In a 10 kV disconnector, earthed steel cranks swing three live copper blades. This link joins the cranks of one phase to its blade.

- Datum: the crank shaft's axis with the blades closed; y runs toward the blade, z upward.
- Crank end: turns on a 12 mm rod at y -5.2, z 59.8, between two cranks 20.6 mm apart. Their eyes are 22 mm across.
- Blade end: turns on a 7.9 mm pin at y 190, z -14, between two strips 40 mm wide and 30 mm apart.
- The cranks swing 85 degrees, toward the blade, which turns about y 190, z -88.
- If one blade jams, up to 5 kN may push or pull along the link (estimate).
- Insulation: 42 kV for a minute, 75 kV impulse, and at least 120 mm between earthed and live metal.
- Indoor air up to 40 °C.
- 1200 a year.

The link has to insulate and carry force at once, so it is glass-reinforced GPO-3, milled and drilled from plate. The flat outline needs no mould. Plate sold as 20 mm can be nearly 1 mm thicker, and would then not go between the cranks, so thicker plate is milled on both faces to 20 ±0.2 mm.

The pins set the eyes 208.7 mm apart. Between the crank's eye and the blade's edge that leaves at least 160 mm of bare laminate over the whole swing, against the 120 asked.

At 20 mm thick the link has 0.3 mm of play on each side between the cranks. They keep it central, with 5 mm to each blade strip.

The bar is 16 mm high and its eyes are 26 mm across. The weakest section is beside the larger hole: 5000 / ((26 - 12.1) x 20) = 18 MPa. Fillets of 10 mm lead from bar to eye, so that no sharp notch lies in the line of pull.

The holes are 12.1 and 8.1 mm, which lets rod and pin turn freely.

CAD program (CadQuery, mm):

```python
"""Line blade link.

Origin: the middle of the crank's eye, not the shaft; y runs along the link to the blade's eye.
With the blades closed, the link slopes 20.7 degrees down toward the blade.
The places of shaft and blade below are counted from the disconnector's frame.
"""

from math import cos, dist, radians, sin
import cadquery as cq


def polar(radius, angle, centre=(0, 0)):
    return centre[0] + radius * cos(radians(angle)), centre[1] + radius * sin(radians(angle))


SHAFT_Y = 28
MAIN_SHAFT_Z = 100
CRANK = 60
CRANK_LEAN = 5
CRANK_ROD_HOLE = 12.1
LINK_T = 20
BLADE_Y = 218
BLADE_PINS = {"bus": 96, "line": 86}  # z of the blade's pin in two kinds of disconnector; this link is for the line kind
BOLT_HOLE = 8.1

CRANK_PIN = polar(CRANK, 90 + CRANK_LEAN, (SHAFT_Y, MAIN_SHAFT_Z))
BLADE_LINKS = {kind: dist(CRANK_PIN, (BLADE_Y, z)) for kind, z in BLADE_PINS.items()}  # from eye to eye
length = BLADE_LINKS["line"]

eyes = (
    cq.Workplane("YZ")
    .pushPoints([(0, 0), (length, 0)])
    .circle(26 / 2)
    .extrude(LINK_T / 2, both=True)
)

link = (
    cq.Workplane("YZ")
    .center(length / 2, 0)
    .rect(length, 16)
    .extrude(LINK_T / 2, both=True)
    .union(eyes)
    .edges("|X")
    .filter(lambda edge: abs(edge.Center().z) > 7)
    .fillet(10)
    .faces(">X")
    .workplane(origin=(0, 0, 0))
    .pushPoints([(0, 0)])
    .hole(CRANK_ROD_HOLE)
    .pushPoints([(length, 0)])
    .hole(BOLT_HOLE)
)

result = link
```
